- Divides the air from one hose among five tubes, inside a closed case on a glove.
- Datum: the plane of the tubes' axes, at the middle of the case; y runs across the wrist.
- Tubes of 4 mm bore and 6 mm outside push on by hand. Four leave forward, at y = 26, 9, -9 and -26. Two leave rearward: one branch at y = 24 and the supply hose at y = -26.
- Two cradle ribs at y = ±16 are 7.3 mm wide, with floors 3.75 mm below the axes. Ribs above leave 5.05 mm over the axes.
- Screw posts, 6.5 mm across, stand at y = ±33.
- Pressure -0.8 to +1.2 bar, without leaks.
- Quantity: 30,000 a year.

Six ports on a common channel can't be moulded closed, so this is an open trough that a separate lid shuts. ABS lets the lid be solvent-welded airtight.

The body is 7 mm wide and 59 mm long, which just fits between the screw posts, and 7.5 mm high to sit in the cradle. Walls of 1.1 mm leave a channel 4.8 mm wide and 6.4 mm deep. That is far more area than one port's 2.2 mm bore, so no digit is starved by its place along the channel.

Each port is a barb 6 mm long, with a 4.8 mm crest that stretches the 4 mm tube. A 5 mm shoulder behind it stops the tube.

The mould parts through the barbs' axes. The core forms the channel, and two slides, front and rear, carry the pins for the bores. The walls of the trough have 1° of draft.

The part in CadQuery (millimetres):

```python
"""Distributor."""

import cadquery as cq

DRAFT = 1
TUBE_BORE = 4
BARB_CREST, BARB_L, AIR_BORE = 4.8, 6, 2.2      # for tube of 4 mm bore
PORTS_FRONT, PORTS_REAR = (26, 9, -9, -26), (24, -26)
GALLERY = (7, 59, 7.5)                          # the distributor
GALLERY_WALL = 1.1


def turned(points):
    """A piece about the x axis from its half section (x, r)."""
    return cq.Workplane("XY").polyline(points).close().revolve(360, (0, 0, 0), (1, 0, 0))


def barb(start, way):
    """The half section of a hose barb, from its root to its tip."""
    r = TUBE_BORE / 2 + 0.1
    return [(start, r), (start + way * BARB_L / 2, r), (start + way * BARB_L / 2, BARB_CREST / 2), (start + way * BARB_L, r - 0.2)]


GALLERY_BARB = GALLERY[0] / 2 + 1


def gallery_room():
    outline = cq.Sketch().rect(GALLERY[0] - 2 * GALLERY_WALL, GALLERY[1] - 2 * GALLERY_WALL).vertices().fillet(1)
    return (
        cq.Workplane("XY", origin=(0, 0, GALLERY[2] / 2))
        .placeSketch(outline)
        .extrude(GALLERY_WALL - GALLERY[2], taper=DRAFT)
    )


root = GALLERY[0] / 2 - GALLERY_WALL
spout = turned([(root, 0), (root, 2.5), (GALLERY_BARB, 2.5), *barb(GALLERY_BARB, 1), (GALLERY_BARB + BARB_L, 0)])
bore = turned([(0, 0), (0, AIR_BORE / 2), (GALLERY_BARB + BARB_L, AIR_BORE / 2), (GALLERY_BARB + BARB_L, 0)])

comb = (
    cq.Workplane("XY")
    .placeSketch(cq.Sketch().rect(*GALLERY[:2]).vertices().fillet(1.2))
    .extrude(GALLERY[2] / 2, both=True, taper=DRAFT)
)
for turn, ys in ((0, PORTS_FRONT), (180, PORTS_REAR)):
    for y in ys:
        comb = comb.union(spout.rotate((0, 0, 0), (0, 0, 1), turn).translate((0, y, 0)))
        comb = comb.cut(bore.rotate((0, 0, 0), (0, 0, 1), turn).translate((0, y, 0)))
comb = comb.cut(gallery_room())

result = comb
```
